This rail joins the tops of two legs of a folding camp stool and holds one end of its cloth seat. From the rail's middle, the legs stand 148 mm to each side, square to it; each is 25 mm across the rail and 17 mm along it, and ends in a 13.9 mm round tenon, 20 mm long, which must finish flush. The cloth is 274 mm wide, centred, and up to 1 mm thick. It passes over the top and down the outer face, where its end is rolled round a 6.5 x 2 mm strip that must lie flush with that face and is held by 14 mm staples. The cloth pulls with up to 1,500 N, 18° off the legs' line towards the inner face. Folded, a twin rail lies 31 mm away between centres, tilted 8°, with 2 mm of cloth between. The shop rack allows 380 mm of length; 20,000 a year, used in the damp.

With the pull spread over the cloth, the moment at mid-length is 750 N x 80 mm = 60 N·m. An oak bar 27 mm wide and 20 mm high sees about 41 MPa with both directions of bending counted, against roughly 90 MPa for clear, dry oak. The 27 mm width leaves 3 mm to the twin rail when folded, enough for the cloth.

The strip sits in a groove 3 mm deep: 2 mm of strip and 1 mm of cloth behind it. Its 9 mm width takes the strip and two thicknesses of cloth with 0.5 mm to spare. The 14 mm sockets go right through, and 3.5 mm of oak remains between each socket and the groove.

The bar is sawn from moulded strip with 4 mm edges, over which the cloth can turn without a sharp crease. It is 343 mm long, which leaves 16.5 mm of wood beyond each socket. The ends are coned, and the groove is routed straight through. Varnish stops short of the sockets.

The model, in FreeCAD:

```python
"""Outer rail."""

import FreeCAD as App
import Part
from FreeCAD import Vector

OUTER_Y = 148  # middle of an outer leg
RAIL_L, RAIL_W, RAIL_H, RAIL_R = 343, 27, 20, 4
RAIL_END_D, RAIL_CONE = 18, 7  # the ends are coned at 45 degrees
GROOVE_W = 9
GROOVE_DEPTH = 3
RAIL_SOCKET = 14
LEAD_IN = 0.5  # chamfer on each tenon's end and each socket's mouth
leg_y = OUTER_Y

groove = Part.makeBox(
    2 * GROOVE_DEPTH, RAIL_L, GROOVE_W,
    Vector(-RAIL_W / 2 - GROOVE_DEPTH, -RAIL_L / 2, -GROOVE_W / 2),
)

profile = Part.makePolygon([
    Vector(0, -RAIL_L / 2, 0),
    Vector(RAIL_END_D / 2, -RAIL_L / 2, 0),
    Vector(RAIL_END_D / 2 + RAIL_CONE, -RAIL_L / 2 + RAIL_CONE, 0),
    Vector(RAIL_END_D / 2 + RAIL_CONE, RAIL_L / 2 - RAIL_CONE, 0),
    Vector(RAIL_END_D / 2, RAIL_L / 2, 0),
    Vector(0, RAIL_L / 2, 0),
    Vector(0, -RAIL_L / 2, 0),
])
ends = Part.Face(profile).revolve(Vector(0, 0, 0), Vector(0, 1, 0), 360)

bar = Part.makeBox(RAIL_W, RAIL_L, RAIL_H, Vector(-RAIL_W / 2, -RAIL_L / 2, -RAIL_H / 2))
long_edges = [e for e in bar.Edges if e.Length > RAIL_L / 2]
bar = bar.makeFillet(RAIL_R, long_edges)
bar = bar.cut(groove).common(ends)

mouth_r = RAIL_SOCKET / 2 + LEAD_IN
for y in (-leg_y, leg_y):
    bottom = Vector(0, y, -RAIL_H / 2)
    bar = bar.cut(Part.makeCylinder(RAIL_SOCKET / 2, RAIL_H, bottom))
    bar = bar.cut(Part.makeCone(mouth_r, 0, mouth_r, bottom))

result = bar
Part.show(result)
```
